We need 120,000 shafts a year for the rotors of a spraying drone, which turn at up to 3,900 rpm in wet chemical mist and pull up with 132 N at their peak. Measured down from the propeller's seat, a cast rotor bell has a 13 mm bore from 2 to 15 mm, with a recess 17.4 mm wide and 2 mm deep at its top, and below it two 6001 bearings (12 mm bore) fill 15 to 23 mm and 33 to 41 mm, with a spacer between them. Two propeller plates with 10 mm bores must be centred from the seat up to 16.4 mm above it; the propeller is screwed to the bell, so the shaft carries lift but not the drive torque.

The lift has to pass from the bell into the lower bearing without relying on a press fit. So the shaft has a 17 mm head in the bell's recess: the bell pushes up on it, and an M5 screw with a washer hooks the shaft's foot under the lower bearing. The foot ends 0.3 mm inside that bearing, so the washer clamps the inner rings and not the shaft.

Stainless 304 resists the mist, and a round part with four diameters is turned from bar in two set-ups. The journal is ground to 12.005 mm for a light press in the bearings. Above it the shaft grows to 13.04 mm, a 0.04 mm press in the bell. The head's top lies 0.3 mm below the seat, so the propeller rests on the bell. The spigot is 9.94 mm and reaches through both plates, with a chamfer to lead them on.

The part in OpenSCAD (millimetres):

```openscad
// Motor shaft. z runs up its axis, and the propeller's seat is at z = 90.

$fn = 96;
eps = 0.01;

BEARING_ZS = [49, 67];
BEARING_W = 8;
JOURNAL_D = 12.005;
SHAFT_SEAT = 13;
SHAFT_PRESS = 0.04;
SHAFT_HEAD = 17;
SHAFT_HEAD_T = 2;
SPIGOT_D = 10;
PLATE_Z = 90;
PLATE_T = 3.2;
WASHER_T = 1;
BLADE_ROOT_T = 8;
BLADE_Z = PLATE_Z + PLATE_T + WASHER_T + BLADE_ROOT_T / 2;
HUB_TOP = 2 * BLADE_Z - PLATE_Z;

TOWER_TOP = BEARING_ZS[1] + BEARING_W;
SHAFT_FOOT = BEARING_ZS[0] + 0.3;
SHAFT_TAP = 14;
SHAFT = [
    [JOURNAL_D / 2 - 0.5, SHAFT_FOOT],
    [JOURNAL_D / 2, SHAFT_FOOT + 0.5],
    [JOURNAL_D / 2, TOWER_TOP + 0.5],
    [(SHAFT_SEAT + SHAFT_PRESS) / 2, TOWER_TOP + 2],
    [(SHAFT_SEAT + SHAFT_PRESS) / 2, PLATE_Z - SHAFT_HEAD_T],
    [SHAFT_HEAD / 2, PLATE_Z - SHAFT_HEAD_T],
    [SHAFT_HEAD / 2, PLATE_Z - 0.3],
    [SPIGOT_D / 2 - 0.03, PLATE_Z - 0.3],
    [SPIGOT_D / 2 - 0.03, HUB_TOP],
    [SPIGOT_D / 2 - 0.8, HUB_TOP + 0.8]
];

module shaft() {
    difference() {
        rotate_extrude()
            polygon(concat([[0, SHAFT_FOOT]], SHAFT, [[0, HUB_TOP + 0.8]]));
        translate([0, 0, SHAFT_FOOT - eps])
            cylinder(d = 5, h = SHAFT_TAP + eps);
    }
}

shaft();
```
